Users of a home earth-leakage breaker check it monthly by pressing a button in its front. This is that button.

Positions are from the centre of its window at the front surface.

- The window is 6.1 mm wide and 2.6 mm high.
- The button pushes a wire spring leg, which hangs from a pivot 11.8 mm behind and 1.3 mm below. The leg's front face is 10 mm behind. Push it about 5.4 mm below the window's centre.
- Travel is 1.2 mm. The leg closes the test circuit after about 0.6 mm, and returns the button.
- A rib end 5.7 mm behind, 1.3 to 2.1 mm below centre, can stop it coming out. A block 8.2 mm behind, 0.2 to 1.3 mm above centre, can stop it going in.
- A guide rib lies 6.2 mm below centre, just in front of the leg.
- The leg is at mains voltage. The button is fitted from behind.
- Make 500,000 a year.

The window and the spring leg are at different heights, so the button is a Z seen from the side: a stem in the window, a web down behind it, and a finger back to the leg. It is one moulding in flame-retardant PA6, which also keeps the user's finger insulated from the live wire.

The stem is 2.3 x 5.8 mm, with 0.15 mm of play a side. It stands about 1.8 mm out of the front at rest and still 0.6 mm when pressed, so a fingertip can give it the full 1.2 mm.

The 1.3 mm web does the stopping. Its front face meets the rib, so the button cannot fall out, and the back of the stem meets the block. The spring leg therefore never takes the full push of a finger.

The finger is 1.4 mm high and runs 0.1 mm above its guide rib. The profile is constant across the width, with 0.5° of draft each way from the middle, so a simple two-part mould makes it without slides.

The model, in build123d:

```python
"""Test button. Its finger bends the test spring's long leg onto the test contact.
x runs toward the front, y up; the window's centre at the front surface is at (68.3, 62.5, 0)."""

from math import acos, atan2, degrees, hypot
from build123d import *

DRAFT = 0.5
BUTTON_X = 70.1
BUTTON_Y = 62.5
BUTTON_H = 2.3
BUTTON_W = 5.8
BUTTON_BACK = 61.3
BUTTON_STOP = 62.6
TEST_POST = (56.5, 61.2)
TEST_PEG = (-4, 1.4)


def bearing(point):
    return degrees(atan2(point[1], point[0])) % 360


def wrap(point, reach, end):
    """Where a coil's first (end = 1) or last leg (-1) leaves it, to pass a point that lies so far out from the axis."""
    return bearing(point) + end * degrees(acos(reach / hypot(*point)))


TEST_SPRING = dict(wire=0.4, r=1.6, pitch=0.45, angles=(0, wrap(TEST_PEG, 2.5, -1) + 1080), legs=(12.5, 5))


def rounded(*corners):
    """A polygon, counter-clockwise; a third number rounds its corner."""
    with BuildSketch() as sketch:
        Polygon(*[c[:2] for c in corners], align=None)
        for x, y, *radius in corners:
            if radius:
                fillet(sketch.vertices().sort_by_distance((x, y, 0))[0], radius[0])
    return sketch.sketch


def prism(sketch, z0, z1, taper=0):
    """The sketch from z0 to z1; with a taper it narrows toward z1."""
    solids = []
    for face in sketch.faces():
        with BuildPart() as part:
            extrude(face, abs(z1 - z0), dir=(0, 0, z1 - z0))
            if taper:
                draft(part.faces().filter_by(Plane.XY, reverse=True), Plane.XY, taper if z1 > z0 else -taper)
        solids.append(Pos(0, 0, z0) * part.solid())
    return Part(solids)


low, high = BUTTON_Y - BUTTON_H / 2, BUTTON_Y + BUTTON_H / 2
finger = TEST_POST[0] + TEST_SPRING["r"] + TEST_SPRING["wire"] / 2
profile = rounded((finger, 56.4, 0.3), (BUTTON_STOP, 56.4, 1), (BUTTON_STOP, low), (BUTTON_X, low, 0.3), (BUTTON_X, high, 0.3),
                  (BUTTON_BACK, high), (BUTTON_BACK, 57.8, 0.5), (finger, 57.8, 0.3))
with BuildPart() as part:
    add([prism(profile, 0, way * BUTTON_W / 2, DRAFT) for way in (1, -1)])

result = part.part
```
